Plate between motor and gears in a small servo. Datum: its seat on the 20 × 40 mm case, centre of the plan; y points to the output.

- Output bearing 5 × 11 × 3 at y 10, z 3.1 to 6.1, held by its bore; 220 N sideways. A 3 mm potentiometer shaft rises through its middle.
- Potentiometer below: 12 × 5 mm, with a 1.2 mm peg 4.8 mm off axis, pressed up by a leaf on two 2 mm screws at (±6.1, 4.2).
- Pin bushes 3.8 × 2 mm: tops at z 1.6 (y −1) and z 6.8 (y −10).
- Motor below at y −10.6: 4.76 mm pilot, M1.6 screws at x ±5.5, pinion 4.14 mm across up to z 2.8.
- That pinion drives a wheel 16.3 mm across at y −1, z 1.7 to 2.7.
- A cup of 8.6 mm bore turns round y −10, z 3.1 to 6.9.
- Case: four M2 screws pass through the plate at (±7.4, ±17.4). A bay 17.8 mm wide, y −4.2 to 15.3, guides the plate from below. A 0.7 mm seal ring lies round the foot of the rim.
- The cover locates on the rim. Centres may close by 0.06 mm; moulded holes wander within 0.13 mm. 20,000 a year.

The end bush must stand above the motor pinion, inside a turning cup. A hood does this: the pinion turns in a 4.8 mm room beneath it, one side is open to the wheel, and a boss on its roof holds the bush. The hood clears the cup by 0.2 mm.

The bearing slides onto a hollow post of 4.98 mm with a 3.3 mm bore. With 220 N acting 1.5 mm above its root, the post sees about 34 MPa, which PA6-GF30 bears. Four gussets brace its foot, which is cut flat where the large wheel passes.

One moulding forms all this, but its holes wander too far for the gears. Rim, post and bush seats carry 0.15 mm of stock and are milled in one set-up. The motor's pilot hole carries the same stock. Left as moulded, it would miss: 0.065 mm off true, with 0.02 mm at the bush seat and 0.04 mm that the pilot can shift toward the open side, it would close the pinion's mesh by 0.125 mm, where 0.06 mm is allowed and the tips have 0.075 mm to the roots. The hood covers this hole from above, so it is milled to 4.8 mm from below in a second set-up, with the deck located on its finished post and bush seat at y −1, and the distance from that seat held within 0.03 mm. The motor is pressed away from the wheel while its screws are tightened, so that its play cannot close the mesh; 0.03 mm is then the most.

Below, a rim with three crush ribs centres the potentiometer, and a tight slot holds its peg against turning. Two bosses take the leaf's screws.

The model, in CadQuery:

```python
"""Gear deck. z = 0 lies under the servo's base; the seat on the case, the brief's datum, is at DECK_Z = 22.8."""

from math import radians, tan
import cadquery as cq

WIDTH = 20
LENGTH = 40
DRAFT = 0.6
SHUT_DRAFT = 3.5
BASE_H = 3.3
SEAM = 0.5
CASE_H = 19
CASE_Z = BASE_H + SEAM
DECK_Z = CASE_Z + CASE_H
CASE_WALL = 1.1
SEAL_INSET = 0.9
SEAL_CORNER_R = 1.2
PILOT_PLAY = 0.05
LIP_PLAY = 0.15
LEAD_IN = 0.3
SCREW_X, SCREW_Y = 7.4, 17.4
SCREWS = [(sx * SCREW_X, sy * SCREW_Y) for sx in (-1, 1) for sy in (-1, 1)]
SCREW_CLEAR, SCREW_PILOT = 2.3, 1.7
# gears: module, teeth
MOTOR_PINION, FIRST_WHEEL = (0.3, 11), (0.3, 53)
SECOND_PINION, THIRD_WHEEL = (0.4, 10), (0.4, 35)
THIRD_PINION, OUTPUT_WHEEL = (0.5, 11), (0.5, 33)


def pitch_r(gear):
    module, teeth = gear
    return module * teeth / 2


OUTPUT_Y = 10
MIDDLE_Y = OUTPUT_Y - pitch_r(OUTPUT_WHEEL) - pitch_r(THIRD_PINION)
END_Y = MIDDLE_Y - pitch_r(THIRD_WHEEL) - pitch_r(SECOND_PINION)
MOTOR_Y = MIDDLE_Y - pitch_r(FIRST_WHEEL) - pitch_r(MOTOR_PINION)
DECK_T = 1.4
FLOOR_Z = DECK_Z + DECK_T
MIDDLE_PIN_L = 14  # the pins stand still, shut in between deck and cover, and the gears run on them
FIRST_Z = 24.4
SECOND_Z = 25.9
CUP_DEPTH = 3.8
SEAT_PROUD = 0.1  # a pinion's end stands out of its wheel and takes the thrust
OUTPUT_Z = 25.9
LOWER_BEARING = (5, 11, 3)
UPPER_BEARING_Z = 34
POST_D = LOWER_BEARING[0] - 0.02
DECK_BUSH_D = 3.8
BUSH_H, BUSH_PRESS, BUSH_WALL = 2, 0.035, 0.85
UPPER_BUSH_Z = UPPER_BEARING_Z - SEAT_PROUD
MIDDLE_BUSH_Z = FIRST_Z - BUSH_H
END_BUSH_Z = SECOND_Z + CUP_DEPTH - SEAT_PROUD - BUSH_H
PIN_ROOM = 0.3  # above the pins, which stand on the deck
MIDDLE_PIN_Z = UPPER_BUSH_Z + BUSH_H - PIN_ROOM - MIDDLE_PIN_L
DECK_SEATS = [(MIDDLE_Y, MIDDLE_BUSH_Z), (END_Y, END_BUSH_Z)]
BAY_Y = -4.2
LOBE = 3.6
LIP_T, LIP_H, SPRUE_D = 0.8, 1, 1.8
HOOD_R, HOOD_ROOM_D, HOOD_CEILING, HOOD_Z, WHEEL_ROOM = 3.6, 4.8, SECOND_Z, 27, 8.35
POST_FOOT_D, POST_SHOULDER_D, POST_SHOULDER_H, POST_BORE = 7, 5.9, 0.4, 3.3
GUSSET_T, GUSSET_R, GUSSET_TOE_H, HOOD_RIB_R, HOOD_RIB_H = 1.1, 8.3, 0.8, 7.5, 1.2
BASE_FLOOR = 1.2
MOTOR_NOSE_D = 14
MOTOR_NOSE_L = 2.6
MOTOR_SCREW_X = 5.5
MOTOR_SCREW_D = 1.6
MOTOR_SCREW_SINK = 0.3
POT_D = 12
POT_H = 5
POT_PEG_D = 1.2
POT_PEG_R = 4.8
POT_RIM_H = 1.5
POT_RIB_R, POT_RIBS, POT_CRUSH, POT_SLOT_L = 0.4, 3, 0.04, 1.6
RETAINER_X = 6.1
RETAINER_Y = 4.2
RETAINER_BOSS_D = 4.2
RETAINER_BOSS_H = POT_H + 0.6
RETAINERS = [(-RETAINER_X, RETAINER_Y), (RETAINER_X, RETAINER_Y)]
UP = (True, True, False)


def level(z, y=0):
    return cq.Workplane("XY", origin=(0, y, z))


def lips():
    """Two lips that guide the deck into the bay of the case."""
    start, end = BAY_Y + LIP_PLAY, LENGTH / 2 - CASE_WALL - LOBE - LIP_PLAY
    return (
        level(DECK_Z - LIP_H, (start + end) / 2)
        .rarray(WIDTH - 2 * (CASE_WALL + LIP_PLAY) - LIP_T, 1, 2, 1)
        .box(LIP_T, end - start, LIP_H, centered=UP)
        .faces("<Z").edges("<X or >X").chamfer(LEAD_IN)
    )


def hood():
    return (
        level(DECK_Z, MOTOR_Y)
        .circle(HOOD_R + DECK_T * tan(radians(SHUT_DRAFT)))
        .extrude(HOOD_Z - DECK_Z, taper=SHUT_DRAFT)
    )


def hood_room():
    """Room for the motor pinion, open to the first wheel and downward. Its round wall pilots the motor and is milled from below."""
    return (
        level(DECK_Z, MIDDLE_Y)
        .box(WIDTH, 2 * WHEEL_ROOM, HOOD_CEILING - DECK_Z, centered=UP)
        .intersect(hood())
        .union(level(DECK_Z, MOTOR_Y).circle(HOOD_ROOM_D / 2).extrude(HOOD_CEILING - DECK_Z))
    )


def post_bore():
    return (
        level(DECK_Z, OUTPUT_Y)
        .circle(POST_BORE / 2)
        .extrude(OUTPUT_Z + LOWER_BEARING[2] - DECK_Z, taper=DRAFT)
    )


def make_gear_deck():
    # post of the lower bearing, flat toward the first wheel
    r, top, shoulder = POST_D / 2, OUTPUT_Z + LOWER_BEARING[2], OUTPUT_Z - POST_SHOULDER_H
    post = (
        cq.Workplane("XZ", origin=(0, OUTPUT_Y, 0))
        .polyline([
            (0, FLOOR_Z), (POST_FOOT_D / 2 + 0.1, FLOOR_Z), (POST_FOOT_D / 2, shoulder),
            (POST_SHOULDER_D / 2, shoulder), (POST_SHOULDER_D / 2, OUTPUT_Z), (r, OUTPUT_Z),
            (r, top - LEAD_IN), (r - LEAD_IN, top), (0, top),
        ])
        .close()
        .revolve(360, (0, 0, 0), (0, 1, 0))
        .cut(level(FLOOR_Z, MIDDLE_Y).box(WIDTH, 2 * WHEEL_ROOM, OUTPUT_Z - FLOOR_Z, centered=UP))
    )
    gusset = (
        cq.Workplane("XZ", origin=(0, OUTPUT_Y, 0))
        .polyline([
            (r, FLOOR_Z), (GUSSET_R, FLOOR_Z), (GUSSET_R, FLOOR_Z + GUSSET_TOE_H),
            (POST_FOOT_D / 2 + LEAD_IN, shoulder), (r, shoulder),
        ])
        .close()
        .extrude(GUSSET_T / 2, both=True)
    )
    for angle in (0, 60, 120, 180):
        post = post.union(gusset.rotate((0, OUTPUT_Y, 0), (0, OUTPUT_Y, 1), angle))

    # plate, whose rim is the register of the cover
    deck = (
        level(DECK_Z)
        .box(WIDTH - 2 * SEAL_INSET, LENGTH - 2 * SEAL_INSET, DECK_T, centered=UP)
        .edges("|Z").fillet(SEAL_CORNER_R)
        .faces(">Z").edges().chamfer(LEAD_IN)
        .union(post)
    )

    # hood over the motor pinion, which carries the end pin
    end_boss = level(HOOD_Z, END_Y).circle(DECK_BUSH_D / 2 + BUSH_WALL).extrude(END_BUSH_Z + BUSH_H - 0.2 - HOOD_Z)
    hood_ribs = (
        level(FLOOR_Z, MOTOR_Y)
        .polarArray(0, 210, 120, 4)
        .box(HOOD_RIB_R, GUSSET_T, HOOD_RIB_H, centered=(False, True, False))
    )
    deck = deck.union(hood()).union(end_boss).union(hood_ribs).cut(hood_room())

    # underside: lips, boss of the middle pin, rim and screw bosses of the potentiometer
    middle_boss = (
        level(DECK_Z, MIDDLE_Y)
        .circle(DECK_BUSH_D / 2 + BUSH_WALL)
        .extrude(-(DECK_Z - MIDDLE_PIN_Z + BASE_FLOOR))
    )
    sprue = cq.Solid.makeCone(
        SPRUE_D / 2, SPRUE_D / 2 + 0.2, RETAINER_BOSS_H, cq.Vector(0, MIDDLE_Y, DECK_Z - RETAINER_BOSS_H)
    )  # stub of the sprue
    motor_nose = level(DECK_Z, MOTOR_Y).circle(MOTOR_NOSE_D / 2 + LIP_PLAY).extrude(-MOTOR_NOSE_L)
    deck = deck.union(lips()).union(middle_boss).union(cq.Workplane(obj=sprue)).cut(motor_nose)

    pot_rim = (
        level(DECK_Z, OUTPUT_Y)
        .circle(POT_D / 2 + PILOT_PLAY + LIP_T)
        .circle(POT_D / 2 + PILOT_PLAY)
        .extrude(-POT_RIM_H)
    )
    crush_ribs = (
        level(DECK_Z, OUTPUT_Y)
        .polarArray(POT_D / 2 - POT_CRUSH + POT_RIB_R, -90, 360, POT_RIBS)
        .circle(POT_RIB_R)
        .extrude(-POT_RIM_H)
    )
    bosses = level(DECK_Z).pushPoints(RETAINERS).circle(RETAINER_BOSS_D / 2).extrude(-RETAINER_BOSS_H, taper=DRAFT)
    deck = deck.union(pot_rim.union(crush_ribs)).union(bosses)

    # holes
    deck = deck.cut(
        level(DECK_Z - RETAINER_BOSS_H)
        .pushPoints(RETAINERS)
        .circle(SCREW_PILOT / 2)
        .extrude(RETAINER_BOSS_H, taper=DRAFT)
    )
    deck = deck.cut(post_bore())
    for y, z in DECK_SEATS:
        deck = deck.cut(level(z, y).circle((DECK_BUSH_D - BUSH_PRESS) / 2).extrude(BUSH_H))
    deck = deck.cut(level(MIDDLE_PIN_Z, MIDDLE_Y).circle(SCREW_CLEAR / 2).extrude(BUSH_H))
    # its flanks grip the potentiometer's peg
    deck = deck.cut(
        level(DECK_Z, OUTPUT_Y + POT_PEG_R)
        .slot2D(POT_SLOT_L, POT_PEG_D - 2 * POT_CRUSH, 90)
        .extrude(DECK_T)
    )
    deck = (
        deck.copyWorkplane(level(FLOOR_Z, MOTOR_Y))
        .pushPoints([(-MOTOR_SCREW_X, 0), (MOTOR_SCREW_X, 0)])
        .cboreHole(MOTOR_SCREW_D + 0.3, 2 * (MOTOR_SCREW_D + 0.1), MOTOR_SCREW_SINK, DECK_T)
    )
    return deck.cut(level(DECK_Z).pushPoints(SCREWS).circle(SCREW_CLEAR / 2 - 0.05).extrude(DECK_T))


result = make_gear_deck()
```
